Main member of a three-jaw welding chuck. Depths are behind the plane that carries the jaws' wear strips.

- Jaws: three, 120° apart, 42 mm wide, teeth to 25 mm deep. Side grooves leave a 28.94 mm neck, and their rear faces lie at 10.03 mm. On the smallest pipe tipping lifts a jaw with 35 kN, spread over the inner 51 mm of its way.
- Scroll ring: 690.3 mm bore, 850 mm outside, between 18.5 and 46.9 mm deep. It turns on this part and is pushed forward onto six 58 × 5 mm pads at 392 mm radius.
- Two opposite radial pinions, axes at 70 mm depth, at 90° to jaw 1. Bushes: 22 × 20 mm ending at 344.8 mm radius, and 67.9 mm with a 72 mm flange from 445.5 mm radius.
- Faceplate: 689.06 mm register, floor at 118 mm depth, six M16 threads on a 660 mm circle, 45° and 75° from each jaw.
- Rear ring: keeps the scroll in from behind. It lies on the rim at 49 mm depth, with twelve M8 screws on an 870 mm circle, the first 15° from jaw 1.
- Wear strips: 6 mm thick, one on each side of every way. One takes two M6 screws, 325 and 438 mm out and 34 mm beside the way's middle; the other takes two 6 mm dowels, 327 and 437 mm out and 36 mm beside it.
- An M8 × 50 set screw from the front holds each outer bush, 438 mm out and 20.5 mm beside the pinion's axis.
- M8 × 1 grease nipples: two in the front for the scroll, one in the side of each pinion's outer seat. An M12 lifting eye with a 30 mm collar sits on the rim.
- 610 mm pipe passes through. Welding current too.
- 30 a year.

The jaw ways decide the material. I cut them as T-slots in the solid, 43 mm wide behind a 29 mm throat, so that two 10 mm thick ribs hold each jaw down and no screw carries the lift. Over 51 mm the peak is about 690 N/mm on each rib. With a 3.5 mm lever that bends the root with about 145 MPa, which calls for ductile iron. Sand casting suits the ring shape and 30 a year.

A hub of 690 mm outside and 625 mm bore carries the scroll and lets the pipe through. Its last 7 mm drop to 689 mm and are ground to fit the faceplate, so the scroll slides over them freely.

Two bosses, 116 mm wide, deepen the rim only where the pinions need it. Each outer seat is bored in line with the seat in the hub, in one set-up. The ribs and the hub's end stay bare for the current.

A hand meets the edges of the ways' mouths at the rim, and sharp ones would cut it. They are broken by 0.4 mm all round.

CAD program (CadQuery, mm):

```python
"""Body."""

from math import cos, radians, sin, sqrt
import cadquery as cq

WAYS = (0, 120, 240)
PINIONS = (90, 270)
EDGE = 1  # chamfer of outer edges and lead-ins
EDGE_BREAK = 0.4  # of the step in the bore, the rear edges of the bosses and the ways' mouths at the rim
REAM_STOCK, REAM_SHORT = 0.2, 0.6
FACE_R, BORE_R, RIM_Z = 450, 312.5, -49
BREAK_R = FACE_R - EDGE_BREAK  # from here outward the ways' mouths widen
HUB_R, HUB_Z, HUB_LEAD = 345, -118, 1.5
HUB_END_R, HUB_END_Z = HUB_R - 0.5, -111  # the spigot for the faceplate, over which the scroll passes freely
RECESS_R, RECESS_Z = 318, -100  # the bore widens at its end, and lays bare a band of the faceplate
BORE_LINE_Z, BORE_LINE_W = -44, 0.8  # a fine vee groove round the bore
CAVITY_R, CAVITY_Z = 426, -17.8  # room for the scroll
BOSS_W, BOSS_Z = 116, -110
MAIN_R, MAIN_ANGLES = 330, [way + a for way in WAYS for a in (45, 75)]
MAIN_SINK = 17  # the heads lie just under the face
NIPPLE_R, NIPPLE_ANGLES, NIPPLE_SINK_D, NIPPLE_SINK = 338, (150, 330), 20, 14
NIPPLE_PITCH, NIPPLE_TAP, GREASE_DEPTH = 1, 8, 42
POCKET_D, POCKET_W, POCKET_Z, POCKET_DEEP = 40, 6, -32, 6  # grease pocket in the hub's journal
EYE_ANGLE, EYE_Z = 150, -25
EYE_SEAT_R, EYE_SEAT_D = 449.5, 34  # a spot face, on which the eye's collar bears all round
SCREWS = {6: (1, 6.6, 11, 10, 5), 8: (1.25, 9, 14, 13, 6), 12: (1.75, 13.5, 20, 18, 10), 16: (2, 17.5, 26, 24, 14)}
SLOT_W, SLOT_Z = 43, -26
RIB_IN, RIB_Z, RIB_CHAMFER = 14.5, -10, 0.5  # the chamfer clears the corner that the grinding wheel leaves in a jaw's groove
LEAD_L, LEAD_W = 5, 1  # lead-ins at the outer ends of the ribs and at the mouths of the jaws' grooves
DOT_D = 4
DOT_DEEP = 2
DOT_PITCH = 9
WAY_DOTS_Z = -38
KEEPER_SCREWS = [(325, 34), (438, 34)]
KEEPER_TAP = 13
DOWELS = [(327, -36), (437, -36)]
DOWEL_D = 6
DOWEL_L = 16
DOWEL_UP = 4
RIDGE_Z = -18.5
PAD_D, PAD_T, PAD_PLAY, PAD_R, PAD_ANGLES = 58, 5, 0.3, 392, range(30, 360, 60)
PAD_Z = RIDGE_Z + 0.1
MODULE = 4
WHEEL_TEETH = 210
WHEEL_R = MODULE * WHEEL_TEETH / 2
PINION_Z = -70
INNER_BUSH_D = 22
INNER_SEAT = 21
OUTER_BUSH_D = 68
BUSH_FLANGE_D, BUSH_FLANGE_FROM, BUSH_FLANGE_PLAY = 72, 445.5, 0.4
RETAINER_AT = (438, -20.5)
FEED_AT = 436
RING_SCREW_R, RING_ANGLES, RING_TAP = 435, range(15, 360, 30), 13


def polar(r, angle):
    return r * cos(radians(angle)), r * sin(radians(angle))


def turned(point, angle):
    x, y = point
    return x * cos(radians(angle)) - y * sin(radians(angle)), x * sin(radians(angle)) + y * cos(radians(angle))


def facing(z, way=1, at=(0, 0)):
    """A plane across the bore axis that looks to the front (1) or to the back (-1)."""
    return cq.Plane(origin=(*at, z), xDir=(1, 0, 0), normal=(0, 0, way))


def radial(angle, r, z):
    """A plane that looks outward along a radius; its y is the bore axis."""
    return cq.Plane(origin=(*polar(r, angle), z), xDir=(*polar(1, angle + 90), 0), normal=(*polar(1, angle), 0))


def holes(points, z, way=1):
    return [facing(z, way, p) for p in points]


def revolved(points):
    """A solid of revolution about Z, from points (radius, z)."""
    return cq.Workplane("XZ").polyline(points).close().revolve(360, (0, 0, 0), (0, 1, 0))


def bores(planes, *profile):
    """A round tool under each plane; its profile runs from mouth to end as (radius, depth)."""
    points = [(0, -profile[0][1]), *[(r, -depth) for r, depth in profile], (0, -profile[-1][1])]
    tool = revolved(points).val()
    return cq.Workplane().newObject([tool.moved(plane.location) for plane in planes])


def tapped(planes, d, depth, drilled=None, pitch=None):
    """A blind thread under each plane, in a tap hole that is 3 pitches deeper."""
    pitch = pitch or SCREWS[d][0]
    core = (d - pitch) / 2
    return bores(planes, (d / 2, 0), (d / 2, depth), (core, depth), (core, drilled or depth + 3 * pitch))


def reamed(planes, d, depth):
    """A blind, reamed hole under each plane, with the end of its drilled hole under it."""
    core = (d - REAM_STOCK) / 2
    return bores(planes, (d / 2, 0), (d / 2, depth), (core, depth), (core, depth + REAM_SHORT))


def each(points, angles):
    return [turned(p, a) for a in angles for p in points]


def circle_of(r, angles):
    return [polar(r, a) for a in angles]


def dots(number):
    """Where the dots of that jaw or way lie, across it."""
    return [(k - (number - 1) / 2) * DOT_PITCH for k in range(number)]


def mouth_wedge(half, start=None, middle=0):
    """A wedge that opens outward at 45 degrees to each side, past the rim. It has the way's half width where the edge break starts."""
    start, end = start or sqrt(BREAK_R**2 - half**2), FACE_R + EDGE
    spread = half + end - start
    return [(start - half, middle), (end, middle - spread), (end, middle + spread)]


def boss_side(angle):
    """The seat of a boss's grease nipple; it looks along the rim."""
    return cq.Plane(origin=(*turned((FEED_AT, BOSS_W / 2), angle), PINION_Z), xDir=(*polar(1, angle), 0), normal=(*polar(1, angle + 90), 0))


body = revolved([(BORE_R + EDGE, 0), (FACE_R - EDGE, 0), (FACE_R, -EDGE), (FACE_R, RIM_Z), (CAVITY_R, RIM_Z), (CAVITY_R, CAVITY_Z), (HUB_R, CAVITY_Z), (HUB_R, HUB_END_Z),
                 (HUB_END_R, HUB_END_Z), (HUB_END_R, HUB_Z + HUB_LEAD), (HUB_END_R - HUB_LEAD, HUB_Z), (RECESS_R, HUB_Z), (RECESS_R, RECESS_Z),
                 (BORE_R + EDGE_BREAK, RECESS_Z), (BORE_R, RECESS_Z + EDGE_BREAK), (BORE_R, -EDGE)])
body = body.cut(revolved([(BORE_R - BORE_LINE_W / 2, BORE_LINE_Z), (BORE_R, BORE_LINE_Z - BORE_LINE_W / 2),
                          (BORE_R + BORE_LINE_W / 2, BORE_LINE_Z), (BORE_R, BORE_LINE_Z + BORE_LINE_W / 2)]))

# Pinion bosses, each with one closed seat in line with that of the inner bush in the hub
boss_in, boss_out = [sqrt(r**2 - (BOSS_W / 2) ** 2) for r in (CAVITY_R, FACE_R)]
boss = (
    cq.Workplane(facing(BOSS_Z))
    .moveTo(boss_in, -BOSS_W / 2)
    .lineTo(boss_out, -BOSS_W / 2)
    .threePointArc((FACE_R, 0), (boss_out, BOSS_W / 2))
    .lineTo(boss_in, BOSS_W / 2)
    .threePointArc((CAVITY_R, 0), (boss_in, -BOSS_W / 2))
    .close()
    .extrude(RIM_Z - BOSS_Z)
    .faces("<Z")
    .edges()
    .chamfer(EDGE_BREAK)
)
for angle in PINIONS:
    body = body.union(boss.rotate((0, 0, 0), (0, 0, 1), angle))
flange_r, flange_deep = (BUSH_FLANGE_D + BUSH_FLANGE_PLAY) / 2, FACE_R - BUSH_FLANGE_FROM
body = (
    body.cut(bores([radial(a, FACE_R, PINION_Z) for a in PINIONS],
                   (flange_r, -EDGE), (flange_r, flange_deep), ((OUTER_BUSH_D + EDGE) / 2, flange_deep),
                   (OUTER_BUSH_D / 2, flange_deep + EDGE / 2), (OUTER_BUSH_D / 2, FACE_R - WHEEL_R)))
    .cut(bores([radial(a, HUB_R, PINION_Z) for a in PINIONS], (INNER_BUSH_D / 2, -EDGE), (INNER_BUSH_D / 2, INNER_SEAT)))
    .cut(tapped([boss_side(a) for a in PINIONS], 8, NIPPLE_TAP, BOSS_W / 2, NIPPLE_PITCH))
    .cut(bores(holes(circle_of(PAD_R, PAD_ANGLES), PAD_Z + PAD_T), ((PAD_D + PAD_PLAY) / 2, 0), ((PAD_D + PAD_PLAY) / 2, PAD_T)))
)

# Jaw ways: the throat between the ribs, flared at the rim, and the room under them
side = [(FACE_R / 2, RIB_IN), (FACE_R - LEAD_L, RIB_IN), (FACE_R, RIB_IN + LEAD_W)]
throat = cq.Workplane().polyline([(x, -y) for x, y in side] + side[::-1]).close().extrude(RIB_Z)
throat = throat.union(
    cq.Workplane().polyline(mouth_wedge(RIB_IN + LEAD_W * (1 - EDGE_BREAK / LEAD_L))).close().extrude(RIB_Z)  # breaks the throat's edges at the rim
)
wall = [(SLOT_W / 2, SLOT_Z), (SLOT_W / 2, RIB_Z), (RIB_IN + RIB_CHAMFER, RIB_Z), (RIB_IN, RIB_Z + RIB_CHAMFER)]
room = cq.Workplane(radial(0, FACE_R + EDGE, 0)).polyline(wall + [(-y, z) for y, z in wall[::-1]]).close().extrude(-FACE_R / 2)
# Edge break round the mouth of that room: it widens sideways as a wedge, and up and down as a ring
ring = revolved(mouth_wedge((RIB_Z - SLOT_Z) / 2, BREAK_R, (RIB_Z + SLOT_Z) / 2)).rotate((0, 0, 0), (0, 0, 1), 180)
mouth = cq.Workplane().polyline(mouth_wedge(SLOT_W / 2)).close().extrude(SLOT_Z - EDGE).intersect(ring)
for tool in (throat, room, mouth):
    for way in WAYS:
        body = body.cut(tool.rotate((0, 0, 0), (0, 0, 1), way))
for n, way in enumerate(WAYS, 1):
    body = body.cut(
        cq.Workplane(radial(way, FACE_R - DOT_DEEP, WAY_DOTS_Z))
        .pushPoints([(y, 0) for y in dots(n)])
        .circle(DOT_D / 2)
        .extrude(DOT_DEEP + EDGE)
    )
body = body.cut(tapped(holes(each(KEEPER_SCREWS, WAYS), 0), 6, KEEPER_TAP))
body = body.cut(reamed(holes(each(DOWELS, WAYS), 0), DOWEL_D, DOWEL_L - DOWEL_UP))

# Main screws and grease nipples, both sunk under the face
main_r, head_r = SCREWS[16][1] / 2, SCREWS[16][2] / 2
body = body.cut(bores(holes(circle_of(MAIN_R, MAIN_ANGLES), 0),
                      (head_r + EDGE, 0), (head_r, EDGE), (head_r, MAIN_SINK), (main_r, MAIN_SINK), (main_r, -HUB_Z)))
sink_r, grease_r = NIPPLE_SINK_D / 2, (8 - NIPPLE_PITCH) / 2
body = body.cut(bores(holes(circle_of(NIPPLE_R, NIPPLE_ANGLES), 0),
                      (sink_r + EDGE, 0), (sink_r, EDGE), (sink_r, NIPPLE_SINK), (8 / 2, NIPPLE_SINK),
                      (8 / 2, NIPPLE_SINK + NIPPLE_TAP), (grease_r, NIPPLE_SINK + NIPPLE_TAP), (grease_r, GREASE_DEPTH)))
body = body.cut(bores(holes(circle_of(HUB_R + POCKET_D / 2 - POCKET_DEEP, NIPPLE_ANGLES), POCKET_Z),
                      (POCKET_D / 2, -POCKET_W / 2), (POCKET_D / 2, POCKET_W / 2)))

# Threads for the retaining screws and the rear ring, and the seat and thread of the lifting eye
body = body.cut(bores(holes(each([RETAINER_AT], PINIONS), 0), (8 / 2, 0), (8 / 2, -RIM_Z)))
body = body.cut(tapped(holes(circle_of(RING_SCREW_R, RING_ANGLES), RIM_Z, -1), 8, RING_TAP))
body = body.cut(bores([radial(EYE_ANGLE, FACE_R, EYE_Z)],
                      (EYE_SEAT_D / 2, -EDGE), (EYE_SEAT_D / 2, FACE_R - EYE_SEAT_R),
                      (12 / 2, FACE_R - EYE_SEAT_R), (12 / 2, FACE_R - CAVITY_R + EDGE)))

result = body
```
